The central housing of a small outdoor servo carries the motor, angle sensor and gear shafts between two covers. Heights are from the servo's base, x from the case centre. The covers' rims close round it at 6.2 and 23.8 mm on a 40 × 20 mm outline, and the covers bear on it at 4.5 and 26.3 mm, each with M2 screws at ±17.6, ±7.6 mm; the whole must pass a 42 × 21 mm opening. At x = −10.7 a motor, 16 × 19 mm with a 6 mm pilot and two M1.6 threads at y = ±6 mm, stands directly under a fixed 1.5 mm gear pin. Its 3.5 mm pinion meshes with a 16 mm wheel centred on x = −1.5 at 25.55 to 26.45 mm, round a pin held in a 3 mm bush. At x = 10 an 11 mm sensor, with the same two threads in ears 15.4 mm across, sends its 3 mm shaft up through a 6 mm bearing bore at 27.5 to 31 mm. A circuit board lies at 7.8 to 8.8 mm. The middle pin takes 470 N, the motor sheds 3.3 W, and 3,000 are needed a year.

Heat, accurate shaft positions and a modest volume point to 6061-T6, milled and anodised. A 2.5 mm deck divides gears from motor and sensor. The motor's pocket is 16.1 mm across, close enough to pass heat to the wall, and its pilot seat is reamed to 6.01 mm because it sets the first gear mesh.

The end pin has to stand over the motor pinion, so a 6.8 mm tower carries it, bored 4.2 mm for the pinion to turn inside. A window 1.5 mm high lets the wheel slide in from the side. At the output, a boss takes the bearing on its outside and passes the sensor's shaft through its middle.

Five grooves, 0.55 mm deep, form six fins. A ledge at 8.8 mm stops the board. Spigots at both ends carry the cover seals. The lower one is only 0.35 mm thick beside the motor pocket, and half that at its chamfered tip, the price of a 16 mm motor in this outline.

The model, in CadQuery:

```python
"""Middle case."""

from math import radians, tan
import cadquery as cq

CASE_L, CASE_W, CASE_R = 40, 20, 1.5
SEAM_Z, SHOULDER_Z, DECK_Z, POST_Z = 6.2, 23.8, 25.2, 26.3
FINS, FIN_Z, FIN_T, FIN_PITCH, FIN_OUT, GROOVE_IN = 6, 8.3, 1, 2.5, 0.15, 0.4
SPIGOT_IN = 0.9
SPIGOT_R = 1.2
POST_W, POST_R = 3.2, 0.5
SCREW_X, SCREW_Y, SCREW_D = 17.6, 7.6, 2
RECESS_X, RECESS_L, RECESS_W, RECESS_H = 11.4, 7.2, 3.6, 0.3  # in the deck, round each screw of the potentiometer
SKIRT_Z, ROOF_Z = 4.5, 22.7  # end of the lower spigot, underside of the deck
THREAD_L, TAP_DRILL_D, RUN_OUT = 4.4, 1.6, 1  # corner threads
CAVITY_X0, CAVITY_X1, CAVITY_W, CAVITY_R, CAVITY_CUT = -1.8, 18.2, 16.6, 3.2, 4  # room for potentiometer and board
LEDGE_Z, LEDGE_W, EAR_ROOM_L, EAR_ROOM_W = 8.8, 1, 15.8, 6.6  # the board stops on this ledge, and the potentiometer's ears pass it
END_LEDGE_W = 0.5  # at the output end it meets only the board's bare rim
FIT = 0.05
LEAD_IN = 0.3
RAMP = 30
OUTPUT_X, LAST_CENTRES, CENTRES = 10, 11.5, 9.2
CENTRE_X = OUTPUT_X - LAST_CENTRES
END_X = CENTRE_X - CENTRES
PIN_D, PIN_TOP = 1.5, 37.8
PIN_PRESS = 0.015
END_PIN_L = 10
BUSH_D = 3
BUSH_L = 2
TOWER_D, TOWER_Z, TOWER_BORE, TOWER_BORE_Z = 6.8, 30.5, 4.2, 27.2  # carries the end pin over the motor pinion
WINDOW_W, WINDOW_H = 16.6, 1.5  # wheel 1 slides in through it
TIGHT_BORE = PIN_D - PIN_PRESS
OUTPUT_Z = 28.5
TIP_Z = 44.6
UPPER_BORE = 6  # MR106, static rating 218 N: at 2.45 N m, 65 N from the teeth and 195 N from a 20 mm horn, at the lasting torque a third of that
LOWER_WIDTH = 3.5  # L-1360, static rating 440 N: 240 N from the teeth at 2.45 N m, and 70 N from that horn
COLLAR_H = 1
BEARING_FIT = 0.01  # the lower bearing slips onto its boss with this play
BOSS_D = 7.6
JOURNAL_D = UPPER_BORE - BEARING_FIT
LOWER_Z = OUTPUT_Z - COLLAR_H
BOSS_Z = LOWER_Z + LOWER_WIDTH
MOTOR_D = 16
MOTOR_PILOT_D = 6
MOTOR_PILOT_H = 1
PILOT_PLAY, CHIP_ROOM_D, CHIP_ROOM_H = 0.01, 5.8, 0.5  # the motor's pilot, h7, sets the first mesh, so its seat is reamed H7
MOUTH_D, MOUTH_X = 16.5, END_X + 0.25  # the lead-in of the motor's pocket keeps off the thin end wall
POT_SHAFT_D = 3
POT_PILOT_D = 5
POT_PILOT_H = 1.2
MOUNT_Y = 6
MOUNT_HEAD_D = 3
MOUNT_CLEAR_D = 1.8
MOUNT_SINK = 0.1
PILOT_SEAT_D, PILOT_SEAT_Z = MOTOR_PILOT_D + PILOT_PLAY, ROOF_Z + MOTOR_PILOT_H + 2 * FIT
CORNERS = [(sx * SCREW_X, sy * SCREW_Y) for sx in (-1, 1) for sy in (-1, 1)]
MOTOR_SCREWS = [(END_X, s * MOUNT_Y) for s in (-1, 1)]
POT_SCREWS = [(OUTPUT_X, s * MOUNT_Y) for s in (-1, 1)]
RECESSES = [(RECESS_X, s * MOUNT_Y) for s in (-1, 1)]
RAMP_W = LEAD_IN * tan(radians(RAMP))


def level(z, x=0):
    return cq.Workplane("XY", origin=(x, 0, z))


def case_outline(z, inset=0):
    return level(z).rect(CASE_L - 2 * CASE_R, CASE_W - 2 * CASE_R).offset2D(CASE_R - inset)


def spigot_outline(z):
    inset = SPIGOT_IN + SPIGOT_R
    return level(z).rect(CASE_L - 2 * inset, CASE_W - 2 * inset).offset2D(SPIGOT_R)


def post_outline(z):
    """One post, its outer corner rounded like the spigot."""
    x1, y1 = CASE_L / 2 - SPIGOT_IN, CASE_W / 2 - SPIGOT_IN
    x0, y0 = x1 - POST_W, y1 - POST_W
    return (
        level(z)
        .moveTo(x0 + POST_R, y0)
        .lineTo(x1, y0)
        .lineTo(x1, y1 - SPIGOT_R)
        .tangentArcPoint((x1 - SPIGOT_R, y1), relative=False)
        .lineTo(x0, y1)
        .lineTo(x0, y0 + POST_R)
        .tangentArcPoint((x0 + POST_R, y0), relative=False)
        .close()
    )


def cavity_outline(z, ledge=0, grown=0):
    """Its two corners at the output end are cut off, to pass the screws."""
    x, y = CAVITY_X1 - ledge, CAVITY_W / 2 - ledge
    points = [(CAVITY_X0, -y), (x - CAVITY_CUT, -y), (x, CAVITY_CUT - y), (x, y - CAVITY_CUT), (x - CAVITY_CUT, y), (CAVITY_X0, y)]
    return level(z).polyline(points).close().offset2D(-CAVITY_R).offset2D(CAVITY_R + grown)


def upper_cavity():
    """The ledge is wide beside the MOSFETs, whose heat it takes, and narrow round the chips and their tracks."""
    height = ROOF_Z - LEDGE_Z
    output_end = level(LEDGE_Z, OUTPUT_X).box(CASE_L, CASE_W, height, centered=(False, True, False))
    return (
        cavity_outline(LEDGE_Z, END_LEDGE_W)
        .extrude(height)
        .intersect(output_end)
        .union(cavity_outline(LEDGE_Z, LEDGE_W).extrude(height))
        .union(level(LEDGE_Z, OUTPUT_X).slot2D(EAR_ROOM_L, EAR_ROOM_W, 90).extrude(height))
    )


case = case_outline(SEAM_Z).extrude(SHOULDER_Z - SEAM_Z)
case = case.union(case_outline(FIN_Z, -FIN_OUT).extrude((FINS - 1) * FIN_PITCH + FIN_T))
for k in range(FINS - 1):
    z = FIN_Z + FIN_T + k * FIN_PITCH
    core = case_outline(z, GROOVE_IN).extrude(FIN_PITCH - FIN_T)
    case = case.cut(case_outline(z, -1).extrude(FIN_PITCH - FIN_T).cut(core))

# Spigots for both covers, and the corner posts
case = case.union(spigot_outline(SKIRT_Z + LEAD_IN).extrude(DECK_Z - SKIRT_Z - LEAD_IN))
case = case.union(spigot_outline(SKIRT_Z + LEAD_IN).extrude(-LEAD_IN, taper=RAMP))
post = (
    post_outline(DECK_Z)
    .extrude(POST_Z - LEAD_IN - DECK_Z)
    .union(post_outline(POST_Z - LEAD_IN).extrude(LEAD_IN, taper=RAMP))
)
case = case.union(post.mirror("YZ", union=True).mirror("XZ", union=True))
case = case.cut(cavity_outline(SKIRT_Z).extrude(LEDGE_Z - SKIRT_Z))
case = case.cut(cavity_outline(SKIRT_Z, grown=RAMP_W).extrude(LEAD_IN, taper=RAMP))

# Tower of the end pin, and boss of the lower bearing
case = case.union(level(DECK_Z, END_X).circle(TOWER_D / 2).extrude(TOWER_Z - DECK_Z))
case = case.union(level(DECK_Z, OUTPUT_X).circle(BOSS_D / 2).extrude(LOWER_Z - DECK_Z))
case = case.union(level(DECK_Z, OUTPUT_X).circle(JOURNAL_D / 2).extrude(BOSS_Z - DECK_Z).faces(">Z").chamfer(LEAD_IN))
case = case.cut(level(DECK_Z, CENTRE_X).box(WINDOW_W, TOWER_D + 2, WINDOW_H, centered=(True, True, False)))
case = case.cut(level(DECK_Z).pushPoints(RECESSES).slot2D(RECESS_L, RECESS_W).extrude(-RECESS_H))

# Pockets of motor and potentiometer
case = case.cut(upper_cavity())
for x, d, top in (
    (END_X, MOTOR_D + 2 * FIT, ROOF_Z),
    (END_X, PILOT_SEAT_D, PILOT_SEAT_Z),
    (END_X, CHIP_ROOM_D, PILOT_SEAT_Z + CHIP_ROOM_H),
    (END_X, TOWER_BORE, TOWER_BORE_Z),
    (OUTPUT_X, POT_PILOT_D + 2 * FIT, ROOF_Z + POT_PILOT_H + 2 * FIT),
    (OUTPUT_X, POT_SHAFT_D + 4 * FIT, TIP_Z),
):
    case = case.cut(level(SKIRT_Z, x).circle(d / 2).extrude(top - SKIRT_Z))
case = case.cut(cq.Solid.makeCone(MOUTH_D / 2, MOUTH_D / 2 - 1, 1, pnt=cq.Vector(MOUTH_X, 0, SKIRT_Z)))

# Seats and screw holes
for x, d, mouth, floor in (
    (CENTRE_X, BUSH_D, DECK_Z, DECK_Z - BUSH_L),
    (END_X, TIGHT_BORE, TOWER_Z, PIN_TOP - END_PIN_L),
):
    case = case.copyWorkplane(level(mouth)).pushPoints([(x, 0)]).cskHole(d, d + 2 * LEAD_IN, 90, mouth - floor)
for places, face in ((MOTOR_SCREWS, DECK_Z), (POT_SCREWS, DECK_Z - RECESS_H)):
    case = (
        case.copyWorkplane(level(face))
        .pushPoints(places)
        .cskHole(MOUNT_CLEAR_D, MOUNT_HEAD_D + 2 * MOUNT_SINK, 90, face - ROOF_Z)
    )
underside = cq.Workplane(cq.Plane(origin=(0, 0, SKIRT_Z), xDir=(1, 0, 0), normal=(0, 0, -1)))
for face in (level(POST_Z), underside):
    case = case.copyWorkplane(face).pushPoints(CORNERS).cboreHole(TAP_DRILL_D, SCREW_D, THREAD_L, THREAD_L + RUN_OUT)

result = case
```
